Please design the shaft that carries a small helicopter's main rotor. Heights are from the underside of the lower bearing block.

- Everything on it has a 15 mm bore. Clamp collars sit at -11 to 0 and 96 to 107, a thrust bearing at 0 to 9, and ball bearings at 13 to 20 and 89 to 96.
- The gear sleeve spans 27 to 66, with a 4.1 mm cross hole at 60.
- The swashplate's bearing and a guide block slide on the shaft between 140 and 205.
- The rotor hub's socket runs from 214 to its floor at 237, with a 4.1 mm cross hole at 224, parallel to the first.

It turns at 1,417 rpm with up to 21.5 N m. It lifts up to 500 N, with 65 N of side pull at 248. It works outdoors from -20 to 55 °C. Keep it light. We need 40 a year.

Three bearings, two collars and two sliding pieces share one 15 mm diameter, so a plain ground shaft with no steps serves them all. Hardened hollow shafting is sold that way. It is sawn to 250 mm, from 2 mm below the lower collar to the floor of the hub's socket, and drilled for two M4 bolts. The hard skin resists the swashplate's sliding.

I choose a 3 mm wall. Torsion is then 21,500 x 7.5 / 4,326 = 37 MPa. The side pull bends the shaft at the upper bearing with 65 N x 155 mm, or 35 MPa. A solid shaft would bring torsion down only to 32 MPa and weigh 350 g, not 220 g.

The wall also has to bear the bolts. At its mean diameter of 12 mm each side takes 1.8 kN on 3 x 4 mm, about 150 MPa, which this steel carries easily. Both 4.1 mm holes are drilled in line, right through.

The model, in FreeCAD:

```python
"""Mast. Its foot stands on z = 0, 13 mm below the underside of the lower bearing block.

The heights in the constants are the helicopter's own, in which that underside lies at 404; only HUB_BOLT_Z counts from HUB_Z.
"""

import FreeCAD as App
import Part
from FreeCAD import Vector

MAST_D, MAST_WALL, MAST_FOOT, MAST_TOP, GEAR_BOLT_Z = 15, 3, 391, 641, 464
HUB_Z = 652
HUB_BOLT_Z = -24
X = Vector(1, 0, 0)


def make_mast():
    height = MAST_TOP - MAST_FOOT
    mast = Part.makeCylinder(MAST_D / 2, height)
    bore = Part.makeCylinder(MAST_D / 2 - MAST_WALL, height)
    mast = mast.cut(bore)
    for z in (GEAR_BOLT_Z, HUB_Z + HUB_BOLT_Z):
        mast = mast.cut(Part.makeCylinder(4.1 / 2, 20, Vector(-10, 0, z - MAST_FOOT), X))
    return mast.removeSplitter()


result = make_mast()
Part.show(result)
```
